- What it does: lets a belt tensioner's arm swing ±10° on a fixed post.
- Datum: the flat foot of the post, heights upward.
- Post: 20 mm in diameter, with 47.4 mm free between the foot and the underside of the bolt head above it.
- Bushes: two flanged plastic ones, 20 × 23, 21.5 mm long overall, flange 30 × 1.5 mm, one from each end.
- Arm: 8 mm weldable steel plate, its middle 33 mm up. Its eye is rounded to 27 mm radius and is cut to suit this piece.
- Load: up to 300 N sideways from the belt, 87.5 mm up, and 206 N from the arm's spring, 33 mm up.
- Dust, chaff, constant small movement, no greasing.
- Quantity: 600 a year.

The belt pulls well above the post, so the hub should be as long as the post allows. With two 1.5 mm flanges and 0.4 mm of play, 44 mm remain. The belt then acts 64 mm and the spring 9.5 mm above the hub's middle; at worst they tilt it with 21 N m. The bush centres are 24 mm apart, so the upper one sees about 880 N from tilting plus half of the 506 N side load: 1130 N on 20 × 20 mm, or 2.8 MPa. A plain plastic bush runs dry at that pressure.

The outside is 35 mm. That covers the 30 mm bush flanges, leaves 6 mm of wall around the 23 mm bore, and still leaves a broad ring in the arm's eye.

It is turned from S235 bar, which welds readily to the arm. Welding would pull a finished bore out of round, so the bore is reamed to size afterwards. Chamfers of 0.7 mm lead the bushes in. The hub is the same from both ends, so it cannot be fitted upside down.

The part in CadQuery (millimetres):

```python
"""Idler hub. z = 0 is its lower end, which stands 1.5 mm above the post's foot, on the lower bush's flange."""

import cadquery as cq

CRANK_HUB_D = 35
CRANK_BORE = 23
IDLER_HUB_L = 44


def make_idler_hub():
    hub = cq.Workplane("XY").circle(CRANK_HUB_D / 2).extrude(IDLER_HUB_L).faces("<Z or >Z").edges().chamfer(0.5)
    bore = cq.Workplane("XY").circle(CRANK_BORE / 2).extrude(IDLER_HUB_L)
    return hub.cut(bore).edges(cq.selectors.RadiusNthSelector(0)).chamfer(0.7)


result = make_idler_hub()
```
